A trolley must dock one way round only. If it is turned, one rear post arrives where a front post belongs. Put something on that post that stops the trolley before a proximity switch, which sees 4 mm, takes it as docked.

The post is slotted aluminium profile, 60 wide in the rolling direction, with two upright slots 30 apart in its inner face. A fixed nose on the dock runs along that face. It is 20 high, and its blunt tip covers 9 to 33 mm from the face. Docked properly, the tip is 45 past the post's leading edge. Stop a turned trolley at least 20 short. A hard push is 300 N. Corner brackets sit just beyond the post's width. One per trolley, 60 a year.

This is a plain stop, so I use a plain block: 20 × 20 bar in 6061, sawn 50 long, with two 6.6 mm holes 30 apart that match the post's slots.

Standing 20 out from the post's face, it meets the nose's tip over 11 mm of width and the full 20 of height. At 300 N that is 1.4 MPa.

At 50 long it is centred on the 60 mm post, so its end is 5 behind the leading edge. The nose reaches 45 past that edge, so a turned trolley stops 40 short, ten times the switch's range. Both ends stay inside the post's width, clear of the brackets.

The push acts across the upright slots. If the screws ever slip, they move only by the clearance in hole and slot and then bear. The block's height is set along the slots.

The model, in build123d:

```python
"""Dock key."""

from functools import cache
from build123d import *

X, Y, Z = Vector(1, 0, 0), Vector(0, 1, 0), Vector(0, 0, 1)
CLEAR = {3: 3.4, 4: 4.5, 5: 5.5, 6: 6.6, 8: 9, 10: 11}
CELL = 30
DOCK_KEY = (50, 20)


def at(x=0, y=0, z=0, up=Z, along=None):
    """A place whose z points up and whose x points along."""
    return Location(Plane((x, y, z), x_dir=along or (Y if abs(up.X) > 0.9 else X), z_dir=up))


def block(x0, x1, y0, y1, z0, z1, mode=Mode.ADD):
    with Locations(((x0 + x1) / 2, (y0 + y1) / 2, (z0 + z1) / 2)):
        Box(abs(x1 - x0), abs(y1 - y0), abs(z1 - z0), mode=mode)


def drill(d, depth, points, up=Z):
    """Holes that enter a face which looks up. One of a thread's major diameter is tapped."""
    with Locations(*[at(*p, up=up) for p in points]):
        Hole(d / 2, depth)


def cores(nx, ny):
    return [(CELL * (i - (nx - 1) / 2), CELL * (j - (ny - 1) / 2)) for i in range(nx) for j in range(ny)]


@cache
def make_dock_key():
    """On one rear post: a trolley that comes the wrong way round stops with it on the dock's nose, out of the switch's reach. Drawn lying down: z = 0 is the post's inner face, and x is the rolling direction."""
    length, side = DOCK_KEY
    with BuildPart() as key:
        block(-length / 2, length / 2, -side / 2, side / 2, 0, side)
        drill(CLEAR[6], side, [(*p, side) for p in cores(2, 1)])
    return key.part


result = make_dock_key()
```
